- Wanted: a trim strip that fills the horizontal gap between two front panels of a canopy, 1.95 m above the floor.
- Datum: centre of the gap; x across, z up, y = 0 at the faces of both panels and positive to the rear.
- Upper panel ends at z = +16, lower panel at z = -16.
- Side cheeks: inner faces at x = ±660 mm, each with one M5 thread at y = 28, z = 0. A long key reaches the screws from inside.
- No screw may show from the front.
- It carries only its own weight. It is wiped with disinfectant.
- 60 a year.

The strip must look straight across 1320 mm and hide its screws. I cut it from 2 mm 5052 sheet and fold an ear back at each end, then powder-coat it.

The face is 30 mm high, which leaves 1 mm to each panel. It sits 2 mm behind them, so the eye reads a shadow line and not a small misalignment. Each ear is 40 mm deep and 18 mm high, with a 5.5 mm hole 26 mm behind the face, which meets the thread at y = 28.

The strip measures 1319 ± 0.5 mm over its coated ears, and 1318.86 mm bare, as the program draws it. At 1320 mm bare it would take all the room between the cheeks. Powder of 0.07 mm on each ear would make it 0.14 mm too long, and so thin a strip then bows by 2/π × √(0.14 × 1320), some 9 mm.

Shim washers on the screws fill the gap between each ear and its cheek. They are chosen by the gap at the screw, and stuck to the ears before the strip goes in. Without them the screws, 26 mm behind the face, tilt the ears outward: a gap of 0.5 mm at each end then bows the face back by up to 0.5/26 × 1320/4, some 6 mm. With shims right to 0.1 mm at each end, up to 1.3 mm of that is left.

On edge it weighs 0.22 kg and sags 0.2 mm, so no middle support is needed for weight.

Front to back it is soft. By simple beam bending, a 5 N push at mid-length moves it some 40 mm even with clamped ends. I accept that for trim above head height; folded long edges would cure it if it proves a nuisance.

The part in OpenSCAD (millimetres):

```openscad
/*
Canopy band.

Here x runs across, y is the height above the floor, with the centre of the gap at 1955, and z = 0 is the strip's own face, positive to the front.
CANOPY_Y and the first number in BAND_SCREWS are depths in the cabinet, positive to the rear, where the faces of both panels stand at -283.
*/

$fn = 96;
eps = 0.01;

CLEAR_5 = 5.5;

HALF = 700;
CHEEK_T = 40;
CHEEK_IN = HALF - CHEEK_T;
EAR_GAP = 0.5;  // at each end: room for shim washers, and the coat on the ear
POWDER = 0.07;
CANOPY_Y = -283;
BAND = [1940, 1970];
BAND_SCREWS = [[-255, (BAND[0] + BAND[1]) / 2]];

SHEET = 2;
BEND = 2;  // inside radius
EAR_DEPTH = 40;
EAR_INSET = 6;

function arc(x, y, r, a0, a1, n = $fn / 4) =
    [for (i = [0 : n]) let (a = a0 + (a1 - a0) * i / n) [x + r * cos(a), y + r * sin(a)]];

/* A flange folded down from a sheet that lies under z = 0: its outer face stands at x = at. */
module flange(at, span, depth, t, r) {
    translate([0, span[1], 0])
        rotate([90, 0, 0])
            linear_extrude(span[1] - span[0])
                polygon(concat(
                    [[at - r - 2 * t, 0]],
                    arc(at - r - t, -r - t, r + t, 90, 0),
                    [[at, -depth], [at - t, -depth]],
                    arc(at - r - t, -r - t, r, 0, 90),
                    [[at - r - 2 * t, -t]]
                ));
}

/* Through an end flange of a front panel whose face stands at y. */
module ear_holes(points, y) {
    for (p = points)
        translate([CHEEK_IN, p[1], y - p[0]])
            rotate([0, -90, 0])
                cylinder(d = CLEAR_5, h = 3);
}

module front_panel(z0, z1, y, screws) {
    half = CHEEK_IN - EAR_GAP - POWDER;
    flat = half - BEND - SHEET;
    difference() {
        union() {
            translate([-flat, z0, -SHEET])
                cube([2 * flat, z1 - z0, SHEET]);
            for (side = [0, 1])
                mirror([side, 0, 0])
                    flange(half, [z0 + EAR_INSET, z1 - EAR_INSET], EAR_DEPTH, SHEET, BEND);
        }
        for (side = [0, 1])
            mirror([side, 0, 0])
                ear_holes(screws, y);
    }
}

front_panel(BAND[0], BAND[1], CANOPY_Y + 2, BAND_SCREWS);
```
